The upper half of a floor robot's drawer collects 250 ml of dust under 2.8 kPa of suction and is welded as the roof onto an open polycarbonate water tank, which is filled through it by a neck with a 16 mm silicone plug. From the bay's front wall, the centre plane and the weld, it slides in from behind on rails that start 72 mm to the left and 72.4 mm to the right, between walls 76.7 mm out and under a hinged lid 30.5 mm up; dirty air enters at the front through a 48 x 16 mm duct with a soft lip, 13.5 mm up, and a station empties it through a 26 x 15 mm opening at the rear, 31 mm left and 14.5 mm up. On the right, 33.6 mm back and 16.8 mm up, a fan duct of 44 x 14 mm bears on it with 3 mm foam, squeezed by 0.9 mm, behind a filter of 84 x 25 x 20 mm. The lid turns on 2 mm pins 2.8 mm ahead of the bay's front wall, which is cut away there for 47 mm to each side from 20.5 mm up. The box also carries the sprung latch that holds the drawer, on the centre plane 96.4 mm back, and a flap behind the inlet that keeps the dirt in. Make 50,000 a year.

Welding to the tank settles the material: polycarbonate, which also shows how full the box is.

Foam that rubbed along the wall for the whole stroke would soon tear. The right wall therefore runs inward by 5° toward the front, so the foam touches only over the last 0.9 / sin 5° = 10 mm.

The box's floor is 75 mm wide to each side, so a ledge of 3 mm rides on the left rail and 2.6 mm of it on the right one. Walls are 2.5 mm and the floor is 2 mm. It holds about 350 ml, of which the filter takes 42.

Ribs hold the filter, one of them in a notch so that it fits one way only. A neck in a bay at the front left corner, outside the dust room, leads down into the tank and takes the fill plug. Slides form the three air openings. The emptying flap's screw holes lie 10.5° off their slide's direction, so they are drilled.

The part in CadQuery (millimetres):

```python
"""Dust box. About 350 ml, of which the filter takes an eighth; the holes for the port flap's screws are drilled.
It is drawn in the robot's frame, X forward, Y left and Z up: the bay's front wall is at x = -57.6 and the weld at z = 70.5."""

import cadquery as cq
from math import cos, radians, sin, tan


def polar(r, angle, x=0.0, y=0.0):
    return x + r * cos(radians(angle)), y + r * sin(radians(angle))


SIDES = (1, -1)
DRAFT = 0.7
WALL = 2.0
SHELL = 2.5
LEAN = tan(radians(DRAFT))
PILOT = 2.3
LEAD_IN = 0.3
DECK = 104
TOP = DECK + 2 * SHELL
PIN_D = 2
DUCT_Z = 84
DUCT = (52, 20)
BIN_FRONT, BIN_R, TANK_HALF, BOX_HALF = -58, 174, 72, 75
BOX_Z = 70.5
LID_Z = 101
BOX_FLOOR = BOX_Z + WALL
SQUEEZED = 2.1
BOX_RIM = LID_Z - SQUEEZED
BOX_CORNER, BOX_WEDGE = (-151, 59), 5  # the right wall runs in by this angle, so that the gasket closes on it only in the last 10 mm
GRIP = (-161, 17)  # the finger's recess in the tank: its back, its half width
POCKET = (-93, BIN_FRONT - 2.2, -10, 39)
LATCH_X = -154
LATCH_WELL = (-139.6, 9.3)
LATCH_Z = 97
LATCH_TRAVEL = 2.2
HINGE_X = -54.8
HINGE_Z = 100.7
HINGE_R = 2.7
HINGE_Y = (33, 39, 45)
HINGE_FIT = PIN_D - 0.01  # a tighter hole would craze the polycarbonate; the pin's knurl holds it
CATCH_X = -152.3
CATCH_Y = 67
CATCH_Z = 85
CATCH_WIDE = 8
FILLER, FILLER_D, NECK_D, NECK_TOP, FILLER_BAY = (-72, 59.5), 16, 20, 84.5, (-85, 47)
PORT_ANGLE = 169.5
PORT_R = 169.8
PORT = (26, 15)
PORT_Z = 85
FLAP_DRILL = 1.8
INLET, INLET_FLAP_Z, INLET_PEG_Y, INLET_PEG_D = (DUCT[0] - 4, DUCT[1] - 4.6), 94.4, 29, 2.6
FILTER_X, FILTER_Y, FILTER_TOP, FILTER_THICK, FILTER_KEY = (5.4, 89.4), SHELL + 0.2 + SQUEEZED, 97.5, 20, 3  # along and off the right wall
SUCTION, SUCTION_X, SUCTION_Z = (44, 14), 60, 87.3


def rect(x0, x1, y0, y1):
    return cq.Wire.makePolygon([(x0, y0, 0), (x1, y0, 0), (x1, y1, 0), (x0, y1, 0)], close=True)


def drawn(outline, z0, z1, draft=DRAFT):
    """An extrusion with draft: it has the sketch's size at z0 and narrows toward z1."""
    return cq.Workplane("XY", origin=(0, 0, z0)).placeSketch(outline).extrude(z1 - z0, taper=draft)


def block(x0, x1, y0, y1, z0, z1):
    return cq.Workplane("XY", origin=(x0, y0, z0)).box(x1 - x0, y1 - y0, z1 - z0, centered=False)


def rib(x0, x1, y0, y1, root, tip, draft=DRAFT):
    middle = ((x0 + x1) / 2, (y0 + y1) / 2, root)
    return cq.Workplane("XY", origin=middle).rect(x1 - x0, y1 - y0).extrude(tip - root, taper=draft)


def boss(x, y, d, root, tip):
    """A drafted pin, or the hole that one leaves: d across at its tip."""
    high = abs(tip - root)
    cone = cq.Solid.makeCone(d / 2 + LEAN * high, d / 2, high, cq.Vector(x, y, root), cq.Vector(0, 0, 1 if tip > root else -1))
    return cq.Workplane(obj=cone)


def pilot(x, y, d, mouth, end):
    """A cored hole with a lead-in and draft, d across halfway down."""
    way, taper = 1 if end > mouth else -1, LEAN * abs(end - mouth) / 2
    return (
        cq.Workplane("XZ", origin=(x, y, 0))
        .polyline([(0, mouth - way * 0.01), (d / 2 + taper + LEAD_IN, mouth - way * 0.01), (d / 2 + taper, mouth + way * LEAD_IN),
                   (d / 2 - taper, end), (0, end)])
        .close()
        .revolve(360, (0, 0, 0), (0, 1, 0))
    )


def twins(solid):
    """A feature of the left side, and its mirror image on the right."""
    return solid.mirror("XZ", union=True)


FLAP_SCREWS = [(-PORT[0] / 2 - 5, y) for y in (-5, 5)]
RIGHT_WALL = cq.Location(cq.Vector(BOX_CORNER[0], -BOX_HALF, 0), cq.Vector(0, 0, 1), BOX_WEDGE)  # X runs forward along the dust box's wall, Y into the box


def bin_outline(half, inset=0):
    return (
        cq.Sketch()
        .circle(BIN_R - inset)
        .face(rect(-200, BIN_FRONT - inset, -half + inset, half - inset), mode="i")
        .vertices()
        .fillet(max(5 - inset * 0.8, 1))
        .reset()
    )


def tank_outline(inset):
    """The tank, with the recess in which a finger draws the bin out."""
    recess = rect(-200, GRIP[0] + inset, -GRIP[1] - inset, GRIP[1] + inset)
    recess = recess.fillet2D(2 + inset, recess.Vertices())
    return bin_outline(TANK_HALF, inset).face(recess, mode="s").vertices("<X").fillet(max(3.5 - inset, 1)).reset()


def box_outline(inset):
    """The dust box's walls: a flat for the emptying port, a step for each of the lid's catches, a bay for the filler and the slanting right side."""
    (step_x, step_y), (bay_x, bay_y) = BOX_CORNER, FILLER_BAY
    port_flat = rect(PORT_R - inset, 190, -45, 45).moved(cq.Location(cq.Vector(0, 0, 0), cq.Vector(0, 0, 1), PORT_ANGLE))
    outline = (
        cq.Sketch()
        .circle(BIN_R - inset)
        .face(rect(-200, BIN_FRONT - inset, -90, BOX_HALF - inset), mode="i")
        .face(port_flat, mode="s")
        .face(rect(-20, 120, -30, inset).moved(RIGHT_WALL), mode="s")
        .face(rect(bay_x - inset, 0, bay_y - inset, 90), mode="s")
    )
    for side in SIDES:
        low, high = sorted((side * (step_y - inset), side * 90))
        outline = outline.face(rect(-200, step_x + inset, low, high), mode="s")
    return outline.vertices().fillet(max(3.5 - inset, 1)).reset()


def window(plane, origin, size, r, depth):
    outline = cq.Sketch().rect(*size).vertices().fillet(r).reset()
    return cq.Workplane(plane, origin=origin).placeSketch(outline).extrude(depth, taper=DRAFT)


def latch_well(grow, z0, z1, draft=DRAFT):
    return rib(-180, LATCH_WELL[0] + grow, -LATCH_WELL[1] - grow, LATCH_WELL[1] + grow, z0, z1, draft)


def filter_rib(y):
    """It has a lead-in, and presses the filter onto its seal; in the wall's frame, from x = 0 on."""
    return (
        cq.Workplane("YZ", origin=(-2, 0, 0))
        .polyline([(y, BOX_FLOOR), (y + 4.5, BOX_FLOOR), (y + 4.3, FILTER_TOP - 3), (y + 2.6, FILTER_TOP - 3), (y + 0.2, FILTER_TOP - 8)])
        .close()
        .extrude(14)
    )


floor, (x0, x1), dirty = BOX_FLOOR, FILTER_X, FILTER_Y + FILTER_THICK

box = (
    drawn(box_outline(0), BOX_Z, BOX_RIM)
    .union(drawn(bin_outline(BOX_HALF), BOX_Z, floor))
    .cut(drawn(box_outline(SHELL), BOX_RIM + 1, floor))
)

# The latch's well, the filler's neck and the pad for the port flap's screws
well = (
    latch_well(2.2, floor, BOX_RIM)
    .intersect(drawn(box_outline(1), floor, BOX_RIM, 0))
    .cut(latch_well(LEAN * (BOX_RIM - floor), BOX_RIM, floor))
)
box = (
    box.union(well)
    .union(boss(LATCH_X, 0, 5.6, floor, LATCH_Z + WALL))
    .union(boss(*FILLER, NECK_D, floor, NECK_TOP))
)
for x in (-164, -145):
    box = box.union(rib(x - 1, x + 1, -LATCH_WELL[1] - 1, LATCH_WELL[1] + 1, floor, LATCH_Z - 14 - LATCH_TRAVEL))
box = box.union(
    rib(PORT_R - 4.5, PORT_R - 1, FLAP_SCREWS[0][0] - 2.6, FLAP_SCREWS[0][0] + 2.6, floor, PORT_Z + 9)
    .rotate((0, 0, 0), (0, 0, 1), PORT_ANGLE)
)

# Underneath: the tongue that locates the box on the tank for welding, and the lip of the finger's recess
tongue = (
    drawn(tank_outline(SHELL + 0.1), BOX_Z - 2, BOX_Z, 0)
    .cut(drawn(tank_outline(SHELL + 1.6), BOX_Z - 2, BOX_Z, 0))
    .cut(block(POCKET[0], 0, POCKET[2] - 3, POCKET[3] + 3, BOX_Z - 3, BOX_Z + 1))
)
lip = (
    cq.Workplane("XY", origin=(0, 0, BOX_Z - 3))
    .circle(BIN_R)
    .circle(BIN_R - WALL)
    .extrude(3)
    .intersect(block(-200, 0, -GRIP[1] + 1, GRIP[1] - 1, BOX_Z - 4, BOX_Z + 1))
)
box = box.union(tongue).union(lip)

# Ribs that hold the filter, one of them in its notch; posts of the inlet flap; the lid's lugs and the pads for its catches
filter_ribs = [
    *[filter_rib(dirty).intersect(rib(0, 1.9, 0, 40, floor, LID_Z)).translate((x, 0, 0)) for x in (x0 + 4, x0 + 42)],
    filter_rib(dirty - FILTER_KEY).intersect(rib(0, 7, 0, dirty - 0.4, floor, LID_Z)).translate((x1 - FILTER_KEY + 0.2, 0, 0)),
    rib(2, x0 - 0.1, FILTER_Y + 5, FILTER_Y + 6.9, floor, FILTER_TOP - 8),
]
for part in filter_ribs:
    box = box.union(part.rotate((0, 0, 0), (0, 0, 1), BOX_WEDGE).translate((BOX_CORNER[0], -BOX_HALF, 0)))

lug = (
    cq.Workplane("XZ", origin=(0, 42, 0))
    .moveTo(BIN_FRONT - 1.5, BOX_Z)
    .lineTo(BIN_FRONT, BOX_Z)
    .lineTo(BIN_FRONT + 0.25, 93)
    .lineTo(*polar(HINGE_R, -40, HINGE_X, HINGE_Z))
    .threePointArc((HINGE_X, HINGE_Z + HINGE_R), (HINGE_X - HINGE_R, HINGE_Z))
    .lineTo(HINGE_X - HINGE_R - 0.1, BOX_RIM)
    .lineTo(BIN_FRONT - 1.5, BOX_RIM)
    .close()
    .extrude(12)
    .intersect(rib(-70, -40, HINGE_Y[0] - 0.3, HINGE_Y[1] + 0.2, BOX_Z, TOP))
)
pad = (
    cq.Workplane("XZ", origin=(0, 75, 0))
    .polyline([(BOX_CORNER[0] + 1, floor), (CATCH_X + 0.05, floor), (CATCH_X + 0.25, CATCH_Z + 1.5), (BOX_CORNER[0] + 1, CATCH_Z + 7)])
    .close()
    .extrude(20)
    .intersect(rib(-160, -140, CATCH_Y - CATCH_WIDE / 2 - 2, CATCH_Y + CATCH_WIDE / 2 + 2, floor, TOP))
)
post = (
    rib(BIN_FRONT - 7.2, BIN_FRONT - 1, INLET_PEG_Y - 2.2, INLET_PEG_Y + 2.2, floor, INLET_FLAP_Z)
    .union(boss(BIN_FRONT - 5, INLET_PEG_Y, INLET_PEG_D, INLET_FLAP_Z, FILTER_TOP - 0.3))
)
box = box.union(twins(post)).union(twins(lug)).union(twins(pad))

# It narrows the rim to a bead for the seal
bead_top, bead_root = BOX_RIM + 0.01, BOX_RIM - 1.3
box = box.cut(
    drawn(box_outline(SHELL - 0.7), bead_top, bead_root, 30)
    .cut(latch_well(SHELL - 1 + (bead_top - bead_root) * tan(radians(30)), bead_root, bead_top, 30))
)

# Inlet, suction window and emptying port, each drawn square to the robot
suction_x, suction_y = polar(SUCTION_X, BOX_WEDGE, BOX_CORNER[0], -BOX_HALF)
port_x, port_y = polar(PORT_R, PORT_ANGLE)
box = (
    box.cut(window("YZ", (BIN_FRONT + 1, 0, DUCT_Z), INLET, 3, -4.4))
    .cut(window("XZ", (suction_x, suction_y - 3, SUCTION_Z), SUCTION, 2, -8.4))
    .cut(window("YZ", (port_x - 5, port_y, PORT_Z), PORT, 4, 12))
)

# Pockets for the catches, the hinge's bore, the filler and the latch's screw hole
catch_pocket = block(-190, BOX_CORNER[0] + 0.2, CATCH_Y - CATCH_WIDE / 2 - 0.4, CATCH_Y + CATCH_WIDE / 2 + 0.4, CATCH_Z - 4, CATCH_Z)
hinge_bore = cq.Workplane("XZ").center(HINGE_X, HINGE_Z).circle(HINGE_FIT / 2).extrude(220, both=True)
box = (
    box.cut(twins(catch_pocket))
    .cut(hinge_bore)
    .cut(boss(*FILLER, FILLER_D - 0.5, NECK_TOP + 1, BOX_Z - 1))
    .cut(pilot(LATCH_X, 0, PILOT, LATCH_Z + WALL, LATCH_Z - 9))
    .cut(boss(LATCH_X, 0, 2.6, BOX_Z - 1, LATCH_Z - 10.5))
)

# The port flap's screws
PORT_FRAME = cq.Plane(origin=(port_x, port_y, PORT_Z), xDir=(*polar(1, PORT_ANGLE + 90), 0), normal=(*polar(1, PORT_ANGLE), 0))
box = box.cut(cq.Workplane(PORT_FRAME).workplane(offset=1).pushPoints(FLAP_SCREWS).circle(FLAP_DRILL / 2).extrude(-7))

result = box
```
